This plank carries the left leaf of an outdoor double door between its top pivot and its bottom spike. We need 120 a year. Datum: x leftward from the pair's meeting line, y up from the spike's tip.

- Leaf: y 15 to 1,635, hanging edge at x 410.
- Inner plank: ends at x 196 and needs 2 mm to swell. Four 10 × 50 dowels join it at y 350, 680, 1,050 and 1,500.
- Pivot tail: bears on a line from (380, 1,437) to (372, 1,635), with 10 × 50 dowels at y 1,475 and 1,565.
- Spike: 30 × 6, flush in the front, nailed at (373, 76), (355, 105) and (314, 105). Below (389, 51) it bends back to mid-thickness.
- U straps: 32 inside, with 5 mm nails at (275, 1,586), (324, 1,418) and (221, 105).
- Ledges behind: centred at y 213, 575, 937 and 1,299, with 4.5 mm screws at x 345 (30 above centre) and x 285 (30 below).
- Face nail: 4 mm, at (212, 255).

Side loads: 700 N at the pivot, 550 N at the spike.

The straps fix the thickness at 32, and rain and swelling point to teak. The plank runs from x 198 to 410, which leaves the 2 mm seam. I make the hanging edge half round so that the U straps lie close on it.

It is routed on both faces, so the pivot's seat and the cut-out for the spike's point have 7 mm inside corners. The spike's tang gets a recess 6 deep with 0.3 play all round. Below the bend the plank is cut right through, starting 8 mm above it, so the point can pass back to mid-thickness.

Dowel holes are 26 deep in the edges, drilled in a jig. Each 50 mm dowel then has about half its length here. Strap nails get full 5 mm holes. The clinched nails get smaller ones to grip in: 3.5 for the spike's lowest nail and 2.8 for the face nail. Screw pilots are 3.2 and stop 28 deep, so the painted front stays whole. Edges are broken by 1 mm, and the plank is painted.

CAD program (CadQuery, mm):

```python
"""Left outer plank, seen from the front.

x runs rightward from the meeting line, so the brief's x values are negative here.
y is the brief's, and z runs forward from mid-thickness.
"""

from math import cos, radians, sin, tan
import cadquery as cq

THICK = 32
FACE = THICK / 2
HALF_WIDTH = 410
FOOT, TOP = 15, 1635
SEAM = 197
SEAM_GAP = 2  # room for the planks to swell
EDGE_BREAK = 1
CORNER_R = 7  # inside corners keep the router's radius
FIT = 0.3
DOWEL_D = 10
DOWEL_DEPTH = 26
SEAM_DOWELS = (350, 680, 1050, 1500)
AXIS = 405
PIN_D = 42
TAIL_FOOT = 1437
SEAT_TOP, SEAT_FOOT = 372, 380
TAIL_EDGE = 420
TAIL_DOWELS = (1475, 1565)
STRAP_W = 34
TOP_STRAP = 1586
LAND = STRAP_W + 4
SPIKE_W, SPIKE_T, SPIKE_SLANT = 30, 6, 32
TANG_NAILS = (29, 63)  # from the crank; the upper nail also goes through the strap
HEEL_NAIL = 96  # from the edge; the tang's heel runs under the strap to this nail
TIP_R = 3
BALL_R = 2.5
CRANK, CRANK_R = 15, 8
POINT_L = (FACE - SPIKE_T - CRANK_R + (CRANK_R + SPIKE_T / 2) * cos(radians(CRANK))) / sin(radians(CRANK))
SPIKE_CLEAR = 8  # the plank is cut through to this far above the crank
LEDGE_X, LEDGE_PITCH = 200, 362
LEDGE_SCREWS = [(-145, -30), (-85, 30)]
FACE_NAILS = [(-212, 255)]  # clinched on the bottom ledges
STRAP_NAIL_D = 5
LEDGE_NAIL_D = 2.8
CLEAT_NAIL_D = 3.5
SCREW_PILOT = 3.2
PILOT_DEPTH = 28
STAPLE_Y = 937


def spike_place():
    """Where the crank lies when the ball stands on the pivot axis."""
    reach = (CRANK_R + SPIKE_T / 2) * sin(radians(CRANK)) + POINT_L * cos(radians(CRANK))
    return (
        cq.Location((-AXIS, BALL_R, FACE - SPIKE_T))
        * cq.Location((0, 0, 0), (0, 0, 1), -SPIKE_SLANT)
        * cq.Location((TIP_R - SPIKE_W / 2, reach, 0))
    )


def seat_x(y):
    return SEAT_FOOT + (SEAT_TOP - SEAT_FOOT) * (y - TAIL_FOOT) / (TOP - TAIL_FOOT)


def tang_nail(k):
    return (spike_place() * cq.Location((0, TANG_NAILS[k], 0))).toTuple()[0][:2]


BOTTOM_STRAP = tang_nail(1)[1]
TANG_NAIL = HALF_WIDTH + tang_nail(1)[0]
STRAP_SPOTS = [
    (145 - TAIL_EDGE, TOP_STRAP),
    (86 - HALF_WIDTH, TAIL_FOOT - LAND / 2),
] + [(d - HALF_WIDTH, BOTTOM_STRAP) for d in (TANG_NAIL, HEEL_NAIL, 189)]
SCREW_SPOTS = [
    (u - LEDGE_X, STAPLE_Y + row * LEDGE_PITCH - v)
    for row in (-2, -1, 0, 1)
    for u, v in LEDGE_SCREWS
]


def tail_seat():
    """The pivot's seat, which is also the inner side of its tail."""
    edge = HALF_WIDTH + PIN_D
    return (
        cq.Workplane("XY", origin=(0, 0, -FACE))
        .polyline([(-SEAT_FOOT, TAIL_FOOT), (-edge, TAIL_FOOT), (-edge, TOP), (-SEAT_TOP, TOP)])
        .close()
        .extrude(THICK)
        .edges("|Z")
        .edges(cq.selectors.NearestToPointSelector((-SEAT_FOOT, TAIL_FOOT, 0)))
        .fillet(CORNER_R)
    )


def spike_slot():
    slot = (
        cq.Workplane("XY")
        .center(0, SPIKE_CLEAR - POINT_L)
        .rect(SPIKE_W + 2 * FIT, 2 * POINT_L)
        .extrude(THICK, both=True)
        .edges("|Z")
        .fillet(CORNER_R)
    )
    return slot.val().moved(spike_place())


def half_round():
    """A board whose outer edge is half round."""
    centre = FACE - HALF_WIDTH
    return (
        cq.Workplane("XZ")
        .moveTo(centre, FACE)
        .lineTo(0, FACE)
        .lineTo(0, -FACE)
        .lineTo(centre, -FACE)
        .threePointArc((-HALF_WIDTH, 0), (centre, FACE))
        .close()
        .extrude(-TOP)
    )


def tang_recess():
    r = SPIKE_W / 2 + FIT
    run = HEEL_NAIL - TANG_NAIL
    knee = (0, TANG_NAILS[1])
    heel = (run * cos(radians(SPIKE_SLANT)), knee[1] + run * sin(radians(SPIKE_SLANT)))
    corner = (r, knee[1] - r * tan(radians((90 - SPIKE_SLANT) / 2)))

    def rim(centre, angle):
        return (centre[0] + r * cos(radians(angle)), centre[1] + r * sin(radians(angle)))

    tang = (
        cq.Workplane("XY")
        .moveTo(-r, -knee[1])
        .lineTo(-r, knee[1])
        .threePointArc(rim(knee, 135 + SPIKE_SLANT / 2), rim(knee, 90 + SPIKE_SLANT))
        .lineTo(*rim(heel, 90 + SPIKE_SLANT))
        .threePointArc(rim(heel, SPIKE_SLANT), rim(heel, SPIKE_SLANT - 90))
        .lineTo(*corner)
        .lineTo(r, -knee[1])
        .close()
        .extrude(SPIKE_T)
        .edges("|Z")
        .edges(cq.selectors.NearestToPointSelector((corner[0], corner[1], SPIKE_T / 2)))
        .fillet(CORNER_R - FIT)
    )
    return tang.val().moved(spike_place())


def face_holes(spots, d, depth=THICK):
    """Holes drilled from the back of the plank."""
    return cq.Workplane("XY", origin=(0, 0, -FACE)).pushPoints(spots).circle(d / 2).extrude(depth)


x0, x1 = SEAM + SEAM_GAP / 2, HALF_WIDTH

plank = (
    cq.Workplane("XY")
    .box(x1 - x0, TOP - FOOT, THICK)
    .translate((-(x0 + x1) / 2, (FOOT + TOP) / 2, 0))
    .cut(tail_seat())
    .cut(spike_slot())
)
plank = plank.edges("|Z").edges("<Y").edges("<X").fillet(CORNER_R)
plank = plank.faces("|Z").edges().chamfer(EDGE_BREAK)
plank = plank.intersect(half_round()).cut(tang_recess())

plank = (
    plank.cut(face_holes(STRAP_SPOTS, STRAP_NAIL_D))
    .cut(face_holes(FACE_NAILS, LEDGE_NAIL_D))
    .cut(face_holes([tang_nail(0)], CLEAT_NAIL_D))
    .cut(face_holes(SCREW_SPOTS, SCREW_PILOT, PILOT_DEPTH))
)

seam_dowels = (
    cq.Workplane("YZ", origin=(-x0, 0, 0))
    .pushPoints([(y, 0) for y in SEAM_DOWELS])
    .circle(DOWEL_D / 2)
    .extrude(-DOWEL_DEPTH)
)
plank = plank.cut(seam_dowels)
for y in TAIL_DOWELS:
    plank = plank.cut(
        cq.Workplane("YZ", origin=(-seat_x(y), y, 0))
        .circle(DOWEL_D / 2)
        .extrude(DOWEL_DEPTH, both=True)
    )

result = plank
```
